Where a 5.6 mm signal cable leaves a plastic outlet on a motor, dust and splashes must be kept out. The outlet's wall is 2 mm thick and has a notch, round over the cable with 9 mm diameter, that widens by 3 degrees a side down to a flat gasket 8.3 mm below the cable's middle. Inside, the outlet's ceiling is 5.5 mm above the cable's middle, and the cable's clamp begins 1.4 mm from the wall. The seal is threaded on the cable before its plugs are fitted, and the outlet is then pushed down over it; we need 8,000 a year.

The notch is an arch with a flat foot, so a round grommet would leave two open corners at the gasket. I give the body the notch's own shape, flat at the bottom, and press and cure it in NBR.

The body is 0.2 mm larger than the notch all round its arch. Between notch and cable there is 1.7 mm of room for 1.9 mm of rubber, so the wall squeezes it by about 10% onto the cable. The bore is the cable's own 5.6 mm, which lets it be threaded on.

A lip 1.2 mm thick on each side of the wall keeps it in place. The outer lip overlaps the notch by 1.2 mm; the inner one by only 0.7 mm, so that it clears the outlet's ceiling: it reaches 5.2 mm above the cable's middle, where one like the outer lip would reach 5.7 mm and strike it at 5.5 mm. Its thickness leaves 0.2 mm to the clamp. Outside, a short tapered nose supports the cable where it begins to bend.

CAD program (CadQuery, mm):

```python
"""Feedback grommet."""

from math import cos, radians, sin, tan
import cadquery as cq

BLOCK_WALL = 2
LEAD_H, NOTCH_D, NOTCH_TAPER, GROMMET_PRESS, GROMMET_LIP, GROMMET_RIM, GROMMET_NOSE = 8.3, 9, 3, 0.2, 1.2, 11.4, 4
FEEDBACK_D = 5.6


def polar(r, angle):
    return r * cos(radians(angle)), r * sin(radians(angle))


def lean(height, draft):
    return height * tan(radians(draft))


def arch(d, x, length):
    """Across the lead at x: round about the lead, and widening down to the block's foot."""
    (y, z), top = polar(d / 2, NOTCH_TAPER), (0, LEAD_H + d / 2)
    foot = y + lean(LEAD_H + z, NOTCH_TAPER)
    return (
        cq.Workplane("YZ", origin=(x, 0, 0))
        .moveTo(y, LEAD_H + z)
        .threePointArc(top, (-y, LEAD_H + z))
        .lineTo(-foot, 0)
        .lineTo(foot, 0)
        .close()
        .extrude(length)
    )


nose = cq.Solid.makeCone(
    FEEDBACK_D / 2 + 1.3,
    FEEDBACK_D / 2 + 0.9,
    GROMMET_NOSE - GROMMET_LIP,
    pnt=cq.Vector(BLOCK_WALL + GROMMET_LIP, 0, LEAD_H),
    dir=cq.Vector(1, 0, 0),
)

grommet = (
    arch(GROMMET_RIM - 1, -GROMMET_LIP, GROMMET_LIP)
    .union(arch(NOTCH_D + 2 * GROMMET_PRESS, 0, BLOCK_WALL))
    .union(arch(GROMMET_RIM, BLOCK_WALL, GROMMET_LIP))
    .union(cq.Workplane(obj=nose))
    .faces(">X")
    .workplane(origin=(0, 0, LEAD_H))
    .hole(FEEDBACK_D)
)

result = grommet
```
